A lamp flashes behind a dark triangular window in a toy robot's chest. Design the window.

Sizes are in mm: height above the floor, distance from the midline, and depth ahead of the body's seam.

- Its frame, cemented to the chest, has a triangular seat with corners at height 135.6 on the midline and at 154.6, 14.8 each side.
- The seat's sides lie 0.5 outside that triangle at depth 24 and 0.7 inside it at depth 34. Its corners are rounded off.
- The chest surface behind is at depth 26 at the lower corner and 28.8 at the upper edge. Its opening is the same triangle, 1.6 smaller all round.
- The frame stands 2.8 proud of the chest.
- The window goes into the frame from behind, must not be pushed out or in by a finger, and hides the lamp when it is off.
- 100,000 are needed a year.

The seat narrows outward, so a window of the same taper cannot leave forward. Behind it the chest opening is 1.6 mm smaller all round, which gives a ledge that stops it going in. The shape does the holding, and a little cement stops it rattling.

Smoked polycarbonate passes the flash, hides the lamp when it is off, and does not splinter under a knock. It is injection moulded in a polished mould.

The window keeps 0.14 mm from the seat all round, which leaves room for the gate mark. Its back lies 0.14 above the chest and its face 2.2 above, so it is about 2.1 thick. The face is then 0.6 below the frame's rim, which takes the scratches when the toy lies on its front. Both faces follow the curve of the chest.

The model, in CadQuery:

```python
"""Chest window, drawn lying on its back: x from the midline, y the height above the floor, z the depth ahead of the body's seam."""

import math
import cadquery as cq

DRAFT = 1.5  # outer faces, degrees
INLAY = 0.14  # gap round an inlaid piece, with room for its gate mark


def running(lengths):
    """The running total of the lengths, from 0."""
    run = [0.0]
    for length in lengths:
        run.append(run[-1] + length)
    return run


def inset(points, by):
    """The polygon, anticlockwise, with every side moved inward."""
    out = []
    for a, b, c in zip(points[-1:] + points, points, points[1:] + points[:1]):
        u, v = (cq.Vector(*b) - cq.Vector(*a)).normalized(), (cq.Vector(*c) - cq.Vector(*b)).normalized()
        shift = cq.Vector(-u.y - v.y, u.x + v.x) * (by / (1 + u.dot(v)))
        out.append((b[0] + shift.x, b[1] + shift.y))
    return out


def outline(points, by, z, corner):
    """A closed wire, inset, at height z, drawn as one curve. Its corners are blended over that length."""
    sides = [math.dist(a, b) for a, b in zip(points, points[1:] + points[:1])]
    spots = [cq.Vector(x, y, z) for x, y in inset(points, by)]
    knots, steps = [], []
    for k, here in enumerate(spots):
        before, after = spots[k - 1], spots[(k + 1) % len(spots)]
        start = here + (before - here) * (corner / sides[k - 1])
        end = here + (after - here) * (corner / sides[k])
        far = after + (here - after) * (corner / sides[k])
        knots += [start, (start + here * 2 + end) * 0.25]
        knots += [end + (far - end) * (i / 6) for i in range(6)]
        steps += [0.9 * corner] * 2 + [(sides[k] - 2 * corner) / 6] * 6
    curve = cq.Edge.makeSpline(knots, periodic=True, parameters=running(steps))
    return cq.Wire.assembleEdges([curve])


def arch(wide, high, power, lean):
    """Half a cross-section over the crown: power 2 is an ellipse, 6 nearly square."""
    lean = min(lean * high, 0.5 * wide)
    turns = [k * math.pi / 240 for k in range(241)]
    rise = [math.sin(t) ** (2 / power) if 0 < k < 240 else 0 for k, t in enumerate(turns)]
    fine = [cq.Vector((wide - lean * r) * math.copysign(abs(math.cos(t)) ** (2 / power), math.cos(t)), 0, high * r) for t, r in zip(turns, rise)]
    run = running(math.hypot(b.x - a.x, b.z - a.z) for a, b in zip(fine, fine[1:]))
    points, i = [fine[0]], 0
    for k in range(1, 12):
        s = run[-1] * k / 12
        while run[i + 1] <= s:
            i += 1
        points.append(fine[i] + (fine[i + 1] - fine[i]) * ((s - run[i]) / (run[i + 1] - run[i])))
    points.append(fine[-1])
    ways = [cq.Vector(-lean, 0, way * high).normalized() * (run[-1] / 12) for way in (1, -1)]
    crown = cq.Edge.makeSpline(points, ways, parameters=[float(k) for k in range(13)], scale=False)
    return cq.Wire.assembleEdges([crown, cq.Edge.makeLine(cq.Vector(-wide, 0, 0), cq.Vector(wide, 0, 0))])


def even(rows, step):
    """Rows at even steps, on curves through the given ones that never overshoot."""
    steps = [math.hypot(b[0] - a[0], max(abs(v - u) for u, v in zip(a[1:3], b[1:3]))) for a, b in zip(rows, rows[1:])]
    rates = [[(v - u) / h for u, v in zip(a, b)] for a, b, h in zip(rows, rows[1:], steps)]
    slopes = [rates[0], *([2 * p * q / (p + q) if p * q > 0 else 0 for p, q in zip(a, b)] for a, b in zip(rates, rates[1:])), rates[-1]]
    out, count = [], max(round(sum(steps) / step), 14)
    for i in range(count):
        s, k = i * sum(steps) / (count - 1), 0
        while k < len(steps) - 1 and s > steps[k]:
            s, k = s - steps[k], k + 1
        t, h = s / steps[k], steps[k]
        out.append(tuple((1 + 2 * t) * (1 - t) ** 2 * a + t * (1 - t) ** 2 * h * p + t * t * (3 - 2 * t) * b + t * t * (t - 1) * h * q
                         for a, b, p, q in zip(rows[k], rows[k + 1], slopes[k], slopes[k + 1])))
    return out


TORSO_TOP = 181
CHEST_HALF = 37.3
# y, half width, height from the parting, fullness
TORSO_ROWS = [(88, 28, 17.5, 2.6), (100, 30, 20, 2.7), (106, 30.2, 20.6, 2.7), (112, 29.6, 20.6, 2.7), (120, 28.2, 21.2, 2.8), (130, 32, 24, 2.8),
              (141, 36.7, 27.3, 3), (152, CHEST_HALF, 28.8, 3.3), (TORSO_TOP, CHEST_HALF, 28.8, 3.4)]
# round ends: depth, fullness in plan, fullness in height
START, END = (7, 2.5, 2.5), (19, 14, 2.1)
STEP = 4
WINDOW = [(0, 135.6), (14.8, 154.6), (-14.8, 154.6)]


def laid(wall):
    """The rows of the torso's front, moved inward by wall, with its round ends."""
    given, last = TORSO_ROWS, len(TORSO_ROWS) - 1

    def lean(k, i):
        a, b = given[max(k - 1, 0)], given[min(k + 1, last)]
        return math.hypot(1, (b[i] - a[i]) / (b[0] - a[0]))

    rows = [(y, w - wall * lean(k, 1), h - wall * lean(k, 2), n) for k, (y, w, h, n) in enumerate(given)]
    for way, (depth, plan, crown) in ((1, START), (-1, END)):
        (y, w, h, n), *rest = rows[::way]
        spots = [(1 - f ** crown) ** (1 / crown) for f in (0.08, 0.16, 0.25, 0.35, 0.45, 0.55, 0.65, 0.75, 0.84, 0.91, 0.96, 0.99, 1)]
        tip = [(y + way * (depth - (depth - wall) * t), w * (1 - t ** plan) ** (1 / plan), h * (1 - t ** crown) ** (1 / crown), n)
               for t in spots if t < 0.9985]
        rows = (tip + rest)[::way]
    return even(rows, STEP)


def skin(wall=0):
    """The torso's front with its surface moved inward by wall; it runs a little past the parting."""
    rows, wires = laid(wall), []
    past = 1.2 + wall / 5 + STEP / 25
    for k, (y, w, h, n) in enumerate(rows):
        p, q = rows[max(k - 1, 0)], rows[min(k + 1, len(rows) - 1)]
        steep = min(math.hypot(1, abs(q[1] - p[1]) / max(q[0] - p[0], 1e-3)), 4)
        wires.append(arch(w, h + past, n, math.tan(math.radians(DRAFT)) * steep).translate(cq.Vector(0, y, -past)))
    return cq.Solid.makeLoft(wires)


def window_seat(by=0):
    """The window narrows outward, so that its frame holds it."""
    return cq.Solid.makeLoft([outline(WINDOW, inward, z, 2.2) for z, inward in ((24, by - 0.5), (34, by + 0.7))], True)


result = (
    cq.Workplane(obj=skin(-2.2))
    .intersect(cq.Workplane(obj=window_seat(INLAY)), clean=False)
    .cut(cq.Workplane(obj=skin(-INLAY)), clean=False)
)
```
